This is the inner half of a spraying drone's folding arm, and 18,000 are needed a year. Its seats at both ends are octagonal, 40 mm across flats with 8 mm corner radii. Distances count from its inner end: a hub clamps it from 4 to 62 mm and puts two M4 screws into its underside at 16 and 50 mm; a hinge fork covers it from 214 mm to its end at 280 mm, with M3 screws into top, bottom and both sides at 227 and 259 mm and a 10 mm rubber plug through top and bottom at 243 mm. A rotor pushes up with 147 N, 722 mm from the inner end. Motor leads run inside, and fertiliser and spray reach the outside.

The tube must bend little, weigh little and still hold screws in its own wall. An extrusion in 6061-T6 can be thin where it only bends and thick where it is tapped. The wall is 1.2 mm, too thin for threads, so four 6 mm wide beads run inside. They bring top and bottom to 4.7 mm, for the M4 screws, and the sides to 3.2 mm, about six turns of M3. Between the beads 30.6 mm stay free for the leads.

The weakest section is at the plug holes, which cut away both thick beads: 147 N x 479 mm = 70 N m, which gives about 67 MPa on the remaining 20,900 mm⁴, before the local peak. Yield is about 275 MPa. The bars are sawn to 280 mm, drilled and tapped in a jig, and anodised black against fertiliser.

CAD program (CadQuery, mm):

```python
"""Inner tube. Along x, which counts from the aircraft's centre."""

from math import cos, radians
import cadquery as cq

PIVOT_R = 375
ROOT_STOP = 92
ROOT_SCREWS = (108, 142)
TUBE = 40
TUBE_CORNER = 8
INNER_WALL, BEAD_W, BEADS = 1.2, 6, [(0, 3.2), (90, 4.7)]  # the extrusion's wall, and the beads under its tapped holes by angle and depth
INNER_END = -3
FORK_SCREWS = (-56, -24)
PLUG_X = -40
PLUG_HOLE = 10


def octagon(across, corner):
    return (
        cq.Sketch()
        .regularPolygon(across / 2 / cos(radians(22.5)), 8, 22.5)
        .vertices()
        .fillet(corner)
    )


length = PIVOT_R + INNER_END - ROOT_STOP
root = cq.Workplane("YZ", origin=(ROOT_STOP, 0, 0))

tube = root.placeSketch(octagon(TUBE, TUBE_CORNER)).extrude(length)
tube = tube.cut(root.placeSketch(octagon(TUBE - 2 * INNER_WALL, TUBE_CORNER - INNER_WALL)).extrude(length))

for angle, wall in BEADS:
    crown, base, half = TUBE / 2 - wall, TUBE / 2 - INNER_WALL, BEAD_W / 2
    bead = (
        root.polyline([(crown, -half), (base, -half - 0.5), (base, half + 0.5), (crown, half)])
        .close()
        .extrude(length)
    )
    for turn in (angle, angle + 180):
        tube = tube.union(bead.rotate((0, 0, 0), (1, 0, 0), turn))

root_holes = cq.Workplane("XY").pushPoints([(u, 0) for u in ROOT_SCREWS]).circle(4 / 2).extrude(-TUBE)
plug_hole = cq.Workplane("XY").center(PIVOT_R + PLUG_X, 0).circle(PLUG_HOLE / 2).extrude(TUBE, both=True)
tube = tube.cut(root_holes).cut(plug_hole)

for plane in ("XY", "XZ"):
    fork_holes = (
        cq.Workplane(plane)
        .pushPoints([(PIVOT_R + x, 0) for x in FORK_SCREWS])
        .circle(3 / 2)
        .extrude(TUBE, both=True)
    )
    tube = tube.cut(fork_holes)

result = tube
```
